This shaft takes a robot's drive from a gearbox inside the hull to a chain wheel outside, at 200 rpm and up to 210 N m. From the hull's outer face, outward positive: the gearbox's hollow output, 25 mm with an 8 mm keyway, begins at -51 mm and is 105 deep. Two 30 mm bearings sit at -45 to -32 and -14 to 5, and a lip seal for a 35 mm land at 8 to 15. The chain wheel, 30 mm in bore and 36 long with an 8 mm keyway, starts at 22.5; the chain pulls 4.6 kN at 25.5. Mud and water lie outside, and the yearly need is 600.

The chain pulls 30 mm outside the outer bearing's middle: 138 N m. On 30 mm that is 52 MPa of bending with 40 of shear. The 25 mm end is weaker in torsion: counted as 21 mm, for its keyway, it sees 115 MPa. 42CrMo4 carries both with margin, and its surface can be hardened.

The 35 mm land is the only full diameter. Its inner shoulder locates the outer bearing, and its outer one the chain wheel. Everything else steps down from it, so bearings and gearbox go on from one end and the wheel from the other. A circlip groove behind the inner bearing keeps the shaft in.

Both keyways take 8 × 7 × 32 keys. The shaft ends 0.5 mm inside the chain wheel, so a washer on its M8 end thread clamps the wheel.

It is turned from both ends. The seal's land is induction hardened against grit, then ground with the seats.

The model, in CadQuery:

```python
"""Output shaft."""

import math
import cadquery as cq

EDGE = 0.5
PITCH = {3: 0.5, 4: 0.7, 5: 0.8, 6: 1, 8: 1.25, 10: 1.5, 12: 1.75}
CORE = {3: 2.5, 4: 3.3, 5: 4.2, 6: 5, 8: 6.8, 10: 8.5, 12: 10.2}
HULL_Y = 188
TRACK_Y = 290
SHAFT_BEARING = (30, 55, 13)
NOSE_BEARING = (30, 55, 19)
CIRCLIPS = {15: (14.3, 1, 2.2), 16: (15.2, 1, 2.2), 20: (19, 1.2, 2.6), 30: (28.6, 1.5, 3.5)}
END_PLAY = 0.2
RUN = 0.05
SHAFT_FIT = 0.01
BORE_FIT = 0.02
BAR_THREAD = 18
CHAIN_V = -76.5
TOOTH_WIDE = 5.9
DRIVER_LONG = 36
HOUSING_BODY = (70, -49)
HOUSING_SEATS = (-32, -14)
SEAL = (35, 55, 7)
SHAFT_END, SHAFT_END_D, SHAFT_KEY_AT = -100, 25, -76
KEY = (8, 7, 32)
KEY_SEAT = 4
DRIVER_AT = TRACK_Y + CHAIN_V - TOOTH_WIDE / 2 - HULL_Y


def turned(points):
    """A turned piece about Z, its half section through the corners (diameter, z)."""
    return cq.Workplane("XZ").polyline([(d / 2, z) for d, z in points]).close().revolve(360, (0, 0), (0, 1))


def tapped(d, depth):
    """A blind tapped hole down from z = 0, with its lead-in and the drill's point."""
    floor = -depth - 2 * PITCH[d]
    return turned([(0, 0), (d + 0.6, 0), (d, -0.3), (d, -depth), (CORE[d], -depth), (CORE[d], floor),
                   (0, floor - CORE[d] / 2 / math.tan(math.radians(70)))])


def groove(d, z):
    """The corners of a circlip's groove, from z upward, in a shaft of about d."""
    floor, thick, _ = CIRCLIPS[round(d)]
    return [(d, z), (floor, z), (floor, z + thick + 0.1), (d, z + thick + 0.1)]


def output_shaft_blank():
    d, tail, shoulder, end = SHAFT_BEARING[0], SHAFT_END_D - BORE_FIT, HOUSING_SEATS[1] + NOSE_BEARING[2], DRIVER_AT + DRIVER_LONG - 0.5
    clip, seat = HOUSING_SEATS[0] - SHAFT_BEARING[2] - END_PLAY - CIRCLIPS[d][1] - 0.1, d + SHAFT_FIT
    step, nose = HOUSING_BODY[1] - 0.5, d - RUN
    shaft = turned([
        (0, SHAFT_END + 2.5), (5, SHAFT_END),
        (tail - 2, SHAFT_END), (tail, SHAFT_END + 1),
        (tail, step), (seat - 2 * EDGE, step), (seat, step + EDGE),
        *groove(seat, clip),
        (seat, shoulder), (SEAL[0] - 0.6, shoulder), (SEAL[0], shoulder + 0.3),
        (SEAL[0], DRIVER_AT - 1), (SEAL[0] - 2, DRIVER_AT),
        (nose, DRIVER_AT), (nose, end - EDGE), (nose - 2 * EDGE, end), (0, end),
    ])
    return shaft.cut(tapped(8, BAR_THREAD).translate((0, 0, end)))


def shaft_keys():
    """The floor and the middle of each keyway in the output shaft."""
    return [(SHAFT_END_D / 2 - KEY_SEAT, SHAFT_KEY_AT), (SHAFT_BEARING[0] / 2 - KEY_SEAT, DRIVER_AT + DRIVER_LONG / 2 - 0.3)]


shaft = output_shaft_blank()
for floor, z in shaft_keys():
    plane = cq.Plane(origin=(floor, 0, z), xDir=(0, 0, 1), normal=(1, 0, 0))
    shaft = shaft.cut(cq.Workplane(plane).slot2D(KEY[2], KEY[0]).extrude(KEY_SEAT))

result = shaft
```
